A hanging brush is carried beside a square mast, and this part joins its arm to the mast. Coordinates on the mast's front face: y sideways from the mast's middle, z up from the arm's axis.

The mast is 200 wide with 16 mm corner radii and an 8 mm wall. It has four M8 threads at y ±55, z ±70. The arm is a mild steel box tube, 120 × 120, that ends square at y = 236, 20 mm in front of the mast's face.

Through the arm come 570 N downward and 320 N m that tries to pull the upper edge off the mast. The arm must come off the mast for service. Frame posts pass at y = ±468, so stay inside ±450. The place is wet. We make 12 a year.

The arm stands wholly beside the mast, so the part has to carry a twist sideways. A flat plate does that: S235, 20 thick and 200 high, which fills the gap between mast and arm and welds to the tube. The 320 N m gives 3 × 320,000 / (200 × 20²) = 12 MPa of torsion.

It is laser-cut with 10 mm corners, and its holes are drilled in a jig. Bare S235 would rust in the wet, so the plate is painted together with the arm after welding. It runs from y = −90, just inside the mast's edge, to y = 311. That is 15 mm past the arm, and 40 mm remains above and below it, so a weld fits all round.

Four 9 mm holes take M8 screws into the mast's threads, and the arm comes off with them. Measured from the plate's lower edge the upper screws have a 170 mm lever, so they share 1.9 kN. The arm's side starts at y = 176, well clear of the screw heads.

CAD program (FreeCAD, mm):

```python
"""Arm plate."""

import FreeCAD as App
import Part
from FreeCAD import Vector

CLEAR = {3: 3.4, 4: 4.5, 5: 5.5, 6: 6.6, 8: 9, 10: 11, 12: 13.5, 16: 17.5}  # ISO 273, medium
MAST = (200, 200, 8, 16)
BRUSH_Y = 236
ARM = (120, 120, 5, 10)
ARM_PLATE = (200, 20)
ARM_HOLES = (110, 140)


def grid(w, h):
    """The four corners of a bolt rectangle."""
    return [(a * w / 2, b * h / 2) for a in (-1, 1) for b in (-1, 1)]


def size(span):
    return span[-1] - span[0]


def make_arm_plate():
    span, (h, t) = (-MAST[0] / 2 + 10, BRUSH_Y + ARM[0] / 2 + 15), ARM_PLATE
    plate = Part.makeBox(t, size(span), h, Vector(-t, span[0], -h / 2))
    corners = [e for e in plate.Edges if e.BoundBox.XLength > t / 2]
    plate = plate.makeFillet(10, corners)
    holes = [
        Part.makeCylinder(CLEAR[8] / 2, t + 2, Vector(-t - 1, y, z), Vector(1, 0, 0))
        for y, z in grid(*ARM_HOLES)
    ]
    return plate.cut(holes)


result = make_arm_plate()
Part.show(result)
```
